- Closes one end of a floor-standing cabinet round its service opening.
- Datum: middle of the cabinet's width, top of the floor plate.
- It stands on the floor plate between two 2 mm stainless side walls, whose inner faces are 496 mm apart. The roof's underside is 583.5 mm up at this end.
- The largest unit that goes in by the opening measures 350 x 160 x 170 mm and is held in both hands.
- A door, 500 mm wide, covers the end. Its latch tongue, 295 mm up, swings in behind the frame and reaches 222 mm from the middle.
- A sealing collar for the door stands on the outer face, round the opening.
- Dusty hall, wiped down.
- Quantity: 400 a year.

This is one flat piece of 304 sheet, laser cut and welded in. It is 2 mm thick like the walls, so the side seams join equal sheets; the seam at the foot joins it to the 8 mm floor plate.

The outline is 496 × 583.4 mm, which fills the end and just clears the roof. I make the opening as large as the latch allows: 410 × 493.4 mm. Its side edge is then 205 mm from the middle, so the tongue grips 17 mm of metal. The largest unit passes with about 30 mm on each side even when it is held crosswise, and easily when it is turned upright.

The remaining rim is 43 mm wide at the sides and 45 mm above and below, enough to carry the collar outside the opening. The inner corners have a radius of 20 mm.

The part in FreeCAD (millimetres):

```python
"""End frame. Closes the left end round its opening; x runs across the cabinet from its middle, y up from the hall's floor.
The datum on top of the floor plate lies at y = 68, and the outer face at z = 0."""

from math import radians, tan
import FreeCAD as App
import Part
from FreeCAD import Vector

DECK_Z = 850  # mounting face over the floor
SHEET = 2
CABINET_W = 500
CABINET_LEFT = -840
DECK_SKIM = 1
TOP_Z = DECK_Z + DECK_SKIM + SHEET
CREST_LEFT = -495
SLOPE_LEFT = 30
EAVES_Z = TOP_Z - (CREST_LEFT - CABINET_LEFT) * tan(radians(SLOPE_LEFT))
FLOOR_Z, FLOOR_T = 60, 8
SILL_Z = FLOOR_Z + FLOOR_T
DOOR_RIM = 45
END_H = round(EAVES_Z - 2.4, 1) - SILL_Z
END_MIDDLE, END_OPENING = (0, SILL_Z + END_H / 2), (CABINET_W - 2 * DOOR_RIM, END_H - 2 * DOOR_RIM)

width = CABINET_W - 2 * SHEET
plate = Part.makeBox(width, END_H, SHEET, Vector(END_MIDDLE[0] - width / 2, SILL_Z, -SHEET))

opening = Part.makeBox(
    END_OPENING[0],
    END_OPENING[1],
    3 * SHEET,
    Vector(END_MIDDLE[0] - END_OPENING[0] / 2, END_MIDDLE[1] - END_OPENING[1] / 2, -2 * SHEET),
)
corners = [e for e in opening.Edges if e.BoundBox.ZLength > SHEET]
opening = opening.makeFillet(20, corners)

result = plate.cut(opening)
Part.show(result)
```
